Design the visible upper body of a round robot vacuum cleaner, 50,000 a year; it closes the chassis and passes on the 29 N weight when the robot is lifted. From the floor under the centre, forward being -y, 2.9 mm screws rise through 2 mm chassis seats ending at z 60, at (±33, -93.5), (±92, -22.5) and (±104, 81); the bumper fills the front half to z 69.4 and moves back 3; the bin, 194 wide and flaring 45° rearward, slides out under z 69.7 and latches behind the rear rim; a charging socket 32 wide reaches z 56, 117° right of front. On top sit a cover of radius 150.9 at z 75.5, screwed from below at (±74, -78), (±118, 58) and (±45, -120), a touch board at z 77.6 with screws at (±46, -40) and (±19, 25), and a folding handle reaching down to z 71.5 round y -78. The handle turns on 4.2 mm pins at y -72.5, z 78. Four microswitches on the chassis, their tops at z 61.4, must be kept down at (±119.4, -32.6) and (±119.4, -65.2). The heads of the bin contacts' two screws reach z 74.1 at (±9, 48), and the deck lets through the plugs of the touch board at (0, -44.5) and of an infrared receiver at (0, -118).

The shell is one ABS moulding, painted. Skirt, shoulder and deck in one piece leave no joint between the cover's screws and the chassis's, and six screws share the weight, on average 29 / 6 = 4.8 N each.

The skirt is widest, radius 159, at a crease at z 40.5. The mould parts there, so both halves of the wall release. The skirt's wall is 1.9 to 2.5 mm thick, but a solid shoulder above it would thicken to 77.3 - 73.5 = 3.8 mm beside the cover. Next to a 2 mm deck that is likely to leave a sink mark in plain sight, so the shoulder is cored from below to 2.4 to 2.5 mm, but only from radius 153.2 outward. That keeps an upright of 153.2 - 151.2 = 2 mm at the cover's edge; a core right up to the edge would leave the skirt hanging on 75.5 - (77.3 - 2.5) = 0.7 mm of deck. The front half, the bin's bay and the socket's place are cut out of the skirt below the deck.

The deck is 2 mm thick with its top at z 75.5. Four ribs reach down to z 70, which stiffens it and leaves the bin 0.3 mm of play. A well has its floor at z 69.9, 1.6 mm under the folded handle, which rests on two pads.

Long bosses run down to the chassis seats. A 9.5 mm screw through 2 mm of seat bites 7.5 mm. The cover's screws enter through cups in the deck, and posts carry the touch board.

The part in CadQuery (millimetres):

```python
"""Body shell."""

import math
import cadquery as cq

WALL = 2.0
STOUT = 2.5
DRAFT = 1.0
SEAM = 0.3
BOSS_D, PILOT_D, CLEAR_D, CUP_D = 6.5, 2.3, 3.2, 10.0  # for 2.9 tapping screws
SMALL_BOSS_D = 4.8
SMALL_PILOT_D = 1.7
BODY_R = 159
FLOOR_Z = 10
SKIRT_Z, CREASE_Z, RIM_Z, DECK_Z, SHOULDER_Z = 21, 40.5, 70, 73.5, 77.3
DECK_TOP = DECK_Z + WALL
COVER_R = 151
TOWER_Z = 58
BODY_SCREWS = [(33, -93.5), (92, -22.5), (104, 81)]  # and their mirror images
HANDLE_Y, HANDLE_Z, HANDLE_TOP, HANDLE_T, HANDLE_PIN_D = -72.5, 78, 82.3, 3, 4.2
HANDLE_HOLE = (64, -91.5, -99, -65, -59)  # half width; front corner and crest; rear corner and crest
HANDLE_PLATE = (62, -89.5, -97, -70, -65)
HANDLE_WELL_Z, HANDLE_LEDGE, TOUCH_PEG_D = 69.9, 10.8, 5.4
RECEIVER_Y = -118
RECEIVER_WAY_D = 6.5  # passes the receiver's four-way JST SH plug
COVER_SCREWS, COVER_SCREW_Z = [(74, -78), (118, 58), (45, -120)], 66.5
TOUCH_Z = 77.6
TOUCH_SCREWS = [(-46, -40), (46, -40), (-19, 25), (19, 25)]
BUMPER_TRAVEL = 3
BUMPER_END_Y = -1.3
BUMPER_CORNER_R = 14
TAB_Z = 35.5
BOARD_T = 1.2
SOCKET_BEARING = -117
SOCKET_W = 32
SOCKET_TOP = 56
WHEEL_D = 65
AXLE_Y = 4
AXLE_Z = WHEEL_D / 2
WHEEL_STAGES = [(0.5, 12, 52), (0.6, 12, 48), (0.8, 12, 43)]  # module, driver, driven
ARM_L = sum(m * (a + b) / 2 for m, a, b in WHEEL_STAGES)
ARM_NOSE_R = 14.5
ARM_TAIL_R = 20.5
ARM_DROP = 23
PIVOT_Y = AXLE_Y - ARM_L
LUG_T = 4.6
TUNNEL_Z = AXLE_Z + ARM_TAIL_R + 0.6
SWITCH = (12.8, 6.5, 5.8)
PLUNGER_H = 3
BIN_X = 97
BIN_FRONT = 85
LEAF_SCREW_Y = 48
LEAF_BEND_Y = 53


def polar(r, bearing):
    return r * math.sin(math.radians(bearing)), -r * math.cos(math.radians(bearing))


def both(points):
    """The points and their mirror images on the other side of the robot."""
    return [(side * x, y) for side in (1, -1) for x, y in points]


def lean(height, angle=DRAFT):
    return abs(height) * math.tan(math.radians(angle))


def outline(*corners):
    """A polygon; a corner (x, y, r) is rounded."""
    sketch = cq.Sketch().polygon([c[:2] for c in (*corners, corners[0])])
    for x, y, r in [c for c in corners if len(c) > 2]:
        sketch = sketch.vertices(cq.selectors.NearestToPointSelector((x, y, 0))).fillet(r).reset()
    return sketch


def block(x0, x1, y0, y1, z0, z1, draft=0):
    """A block from height z0 to z1, narrowing by the draft."""
    base = cq.Workplane("XY", origin=((x0 + x1) / 2, (y0 + y1) / 2, z0))
    return base.rect(x1 - x0, y1 - y0).extrude(z1 - z0, taper=draft)


def discs(d, points, z0, z1, draft=0):
    """Round posts from height z0 to z1, narrowing by the draft."""
    return cq.Workplane("XY", origin=(0, 0, z0)).pushPoints(points).circle(d / 2).extrude(z1 - z0, taper=draft)


def bosses(body, points, z0, z1, depth):
    """Adds screw bosses from z0 down to z1, with the pilot hole entering at z1."""
    return (
        body
        .union(discs(BOSS_D + 2 * lean(z1 - z0), points, z0, z1, DRAFT))
        .cut(discs(PILOT_D + lean(depth, 0.8), points, z1, z1 + depth, 0.8))
    )


def cushion(sizes, z0, z1, grow=0.0):
    """The handle's outline, with straight ends and bowed sides, drawn out from z0 to z1."""
    x, front, front_crest, rear, rear_crest = sizes
    x, front, front_crest, rear, rear_crest = x + grow, front - grow, front_crest - grow, rear + grow, rear_crest + grow
    wire = (
        cq.Workplane("XY")
        .moveTo(-x, front)
        .threePointArc((0, front_crest), (x, front))
        .lineTo(x, rear)
        .threePointArc((0, rear_crest), (-x, rear))
        .close()
        .val()
    )
    sketch = cq.Sketch().face(wire).vertices().fillet(3.5 + grow).reset()
    return cq.Workplane("XY", origin=(0, 0, z0)).placeSketch(sketch).extrude(z1 - z0, taper=DRAFT)


def shell_openings():
    """Where the skirt is cut away for the bumper, the bin and the socket holder."""
    end = BUMPER_END_Y + BUMPER_TRAVEL + SEAM
    side = outline((-BODY_R - 10, 0), (end + lean(RIM_Z, 3) / 2, 0), (end - lean(RIM_Z, 3) / 8, RIM_Z, BUMPER_CORNER_R), (-BODY_R - 10, RIM_Z))
    bumper = cq.Workplane("YZ").placeSketch(side).extrude(BODY_R + 10, both=True)

    # The bin is straight at the front and flares along the seams
    grow = SEAM + lean(RIM_Z - 10)
    shift = grow * math.sqrt(2)
    near, far = BIN_FRONT + 5, BODY_R + 40
    bin_front = block(-BIN_X - grow, BIN_X + grow, BIN_FRONT - grow, far, 10, RIM_Z, DRAFT)
    bin_flare = (
        cq.Workplane("XY", origin=(0, 0, 10))
        .polyline([(-near - shift, near), (near + shift, near), (far + shift, far), (-far - shift, far)])
        .close()
        .extrude(RIM_Z - 10, taper=DRAFT)
    )

    # Upright plane whose heights run outward at the socket's bearing
    facing = cq.Plane(
        origin=(*polar(BODY_R - 15, SOCKET_BEARING), 0),
        xDir=(*polar(1, SOCKET_BEARING + 90), 0),
        normal=(*polar(1, SOCKET_BEARING), 0),
    )
    top = SOCKET_W / 2 + 0.2
    foot = top + lean(SOCKET_TOP - 10)
    socket = (
        cq.Workplane(facing)
        .polyline([(foot, 10), (top, SOCKET_TOP + 0.2), (-top, SOCKET_TOP + 0.2), (-foot, 10)])
        .close()
        .extrude(25)
    )
    return [bumper, bin_front, bin_flare, socket]


ARM_SLOT_END = PIVOT_Y + LUG_T / 2 / math.cos(math.radians(ARM_DROP)) + lean(TUNNEL_Z + WALL - AXLE_Z, ARM_DROP)
DROP_SWITCH = (119.4, ARM_SLOT_END + 2.6, TUNNEL_Z + WALL)  # middle of the plunger's face, and its bed
TUNNEL_NOSE = PIVOT_Y - ARM_NOSE_R - 1.2
FIN_END_Y = TUNNEL_NOSE - STOUT + lean(TAB_Z - FLOOR_Z) - BUMPER_TRAVEL - 0.05  # rear end of the bumper's fin, which works a switch
BUMP_SWITCH = (DROP_SWITCH[0], FIN_END_Y + PLUNGER_H + 0.1, TUNNEL_Z + WALL)

# Skirt, deck, and rounded shoulder, cored from below but for an upright at the cover's edge
profile = outline(
    (0, DECK_Z),
    (BODY_R - 5.8, DECK_Z),
    (BODY_R - 5.75, SHOULDER_Z - 2.65),
    (BODY_R - 3, SHOULDER_Z - 3.55, 3.8),
    (BODY_R - 2.9, RIM_Z + 0.8),
    (BODY_R - 2.3, SKIRT_Z),
    (BODY_R - 0.4, SKIRT_Z),
    (BODY_R, CREASE_Z),
    (BODY_R - 0.6, SHOULDER_Z, 6.3),
    (COVER_R + 0.2, SHOULDER_Z),
    (COVER_R + 0.15, DECK_TOP),
    (0, DECK_TOP),
)
shell = cq.Workplane("XZ").placeSketch(profile).revolve(360, (0, 0, 0), (0, 1, 0))
for opening in shell_openings():
    shell = shell.cut(opening)
shell = shell.cut(block(-1, 1, -BODY_R - 1, -BODY_R + 4, RIM_Z - 1, RIM_Z + 2.8))  # centre mark
shell = shell.cut(block(-10, 10, BODY_R - 10, BODY_R - 2.8, RIM_Z - 1, DECK_Z - 0.6))  # keeper of the bin latch

# Well under the handle, with its two stops and the pads under its pivots
stop_y = HANDLE_Y + HANDLE_TOP - HANDLE_T - HANDLE_Z
stops = block(26, 42, stop_y - STOUT, stop_y, HANDLE_WELL_Z, HANDLE_WELL_Z + 4.5).mirror("YZ", union=True)
pads = block(
    HANDLE_HOLE[0] - 1.4, HANDLE_HOLE[0] + 2.5, HANDLE_Y - 1.5, HANDLE_Y + 1.5, DECK_TOP, HANDLE_Z - HANDLE_PIN_D / 2 - 0.1
).mirror("YZ", union=True)
shell = (
    shell
    .union(cushion(HANDLE_HOLE, DECK_Z + 1, HANDLE_WELL_Z - WALL, 0.2))
    .cut(cushion(HANDLE_HOLE, DECK_TOP, HANDLE_WELL_Z, -1.7))
    .union(stops)
    .union(discs(3.4, both([(25, HANDLE_PLATE[1])]), HANDLE_WELL_Z, HANDLE_TOP - HANDLE_LEDGE, DRAFT))
    .union(pads)
)

# Bosses for the chassis, cups for the cover's screws, posts for the touch board
shell = bosses(shell, both(BODY_SCREWS[1:]), DECK_Z, TOWER_Z + WALL, 12)
shell = bosses(shell, both(BODY_SCREWS[:1]), HANDLE_WELL_Z - 0.5, TOWER_Z + WALL, 8.5)
shell = (
    shell
    .union(discs(CUP_D + 1.4, both(COVER_SCREWS), DECK_Z, COVER_SCREW_Z, DRAFT))
    .cut(discs(BOSS_D + 1.1, both(COVER_SCREWS), DECK_TOP, COVER_SCREW_Z + WALL, DRAFT))
    .cut(discs(CLEAR_D, both(COVER_SCREWS), COVER_SCREW_Z, DECK_Z))
    .union(discs(SMALL_BOSS_D, TOUCH_SCREWS, DECK_Z - 1.5, DECK_Z))
    .union(discs(SMALL_BOSS_D, TOUCH_SCREWS, DECK_TOP, TOUCH_Z))
    .cut(discs(SMALL_PILOT_D, TOUCH_SCREWS, DECK_Z - 1.5, TOUCH_Z))
    .union(discs(TOUCH_PEG_D, [(0, 0)], DECK_TOP, TOUCH_Z + BOARD_T))
)

# Ribs that guide the bin and stiffen the deck
for x, y in [(30, 146), (80, 126)]:
    rib = block(x - 0.8, x + 0.8, BIN_FRONT + 3, y, DECK_Z, RIM_Z, DRAFT)
    shell = shell.union(rib.mirror("YZ", union=True))

# Posts that keep the four microswitches down on their pegs
for x, y, z in (DROP_SWITCH, BUMP_SWITCH):
    shell = shell.union(discs(3.8, both([(x, y + SWITCH[1] - 2)]), DECK_Z, z + SWITCH[2] + 0.2, DRAFT))

# Ways for the touch board's plug and the receiver's leads, and room for the bin contacts' screws
shell = (
    shell
    .cut(block(-14, 14, -51, -38, DECK_Z, DECK_TOP).edges("|Z").fillet(2))
    .cut(discs(RECEIVER_WAY_D, [(0, RECEIVER_Y)], DECK_Z, DECK_TOP))
    .cut(block(-16, 16, LEAF_SCREW_Y - 10, LEAF_BEND_Y + 2, DECK_Z, DECK_TOP).edges("|Z").fillet(2))
)

result = shell
```
